A crutch leg slides in a tube and mustn't rattle. A hand-turned nut supplies the squeeze; you design the piece between nut and leg.

Datum: the flat lower end of the outer tube, which spans 19.6 to 23 mm in diameter. The leg is 19 mm across and passes through. Screwed up to first contact, the nut's inner cone narrows from 21.3 mm diameter at 3.6 mm below the datum to 19.4 mm at 8.4 mm below. Above the cone its bore is 21.8 mm. Each further turn lifts it 1.25 mm.

The piece must close on the leg when the nut is tightened and let it slide when the nut is slack. It also takes side forces of up to 550 N from the leg. The leg is anodised aluminium and shouldn't be scratched. It works wet and dirty. 60,000 a year.

Acetal slides well on anodised aluminium and springs back, and the ring moulds in a plain two-plate tool.

Its back face is 21.5 mm across. It lies on the tube's end with nearly 1 mm of overlap all round, so the nut has something to push against, and clears the nut's bore. The outside cone narrows from 21.2 to 20.1 mm over 2.8 mm, at the nut's own 11 degrees a side, so the two meet over a face and not on an edge.

The ring is 6.6 mm high. It ends 1.8 mm short of the cone's small end, which leaves the nut room to climb as the ring closes. The bore is 19 mm at the nose and opens slightly toward the back for draft. Over that height, 550 N from the side is about 4.4 MPa.

One slit, 2 mm wide, lets the ring shrink by up to 2 / π = 0.6 mm in diameter, ample for a ring that starts at the leg's own size.

CAD program (FreeCAD, mm):

```python
"""Split ring."""

import math

import FreeCAD as App
import Part
from FreeCAD import Vector

DRAFT = 0.6  # on moulded walls
LEAN = math.tan(math.radians(DRAFT))
INNER_D = 19
GUIDE_D = 19.4
NUT_DROP = 9
NUT_CORE = 21.3
CONE_Z, CONE_H = 0.6, 4.8  # the nut's inner cone
RING_D, RING_SHOULDER_D, RING_NOSE_D, RING_SLIT = 21.5, 21.2, 20.1, 2


def on_cone(d):
    return d / 2, CONE_Z + CONE_H * (d - GUIDE_D) / (NUT_CORE - GUIDE_D) - NUT_DROP


def polygon_face(points):
    return Part.Face(Part.makePolygon(points + points[:1]))


nose, shoulder = on_cone(RING_NOSE_D), on_cone(RING_SHOULDER_D)
ring = polygon_face([
    Vector(INNER_D / 2 - nose[1] * LEAN, 0, 0),
    Vector(INNER_D / 2, 0, nose[1]),
    Vector(nose[0], 0, nose[1]),
    Vector(shoulder[0], 0, shoulder[1]),
    Vector(RING_D / 2, 0, 0),
]).revolve(Vector(0, 0, 0), Vector(0, 0, 1), 360)

slit_top = RING_SLIT / 2
slit_bottom = slit_top + NUT_DROP * LEAN
slit = polygon_face([
    Vector(0, -slit_top, 0),
    Vector(0, -slit_bottom, -NUT_DROP),
    Vector(0, slit_bottom, -NUT_DROP),
    Vector(0, slit_top, 0),
]).extrude(Vector(RING_D, 0, 0))

result = ring.cut(slit)
Part.show(result)
```
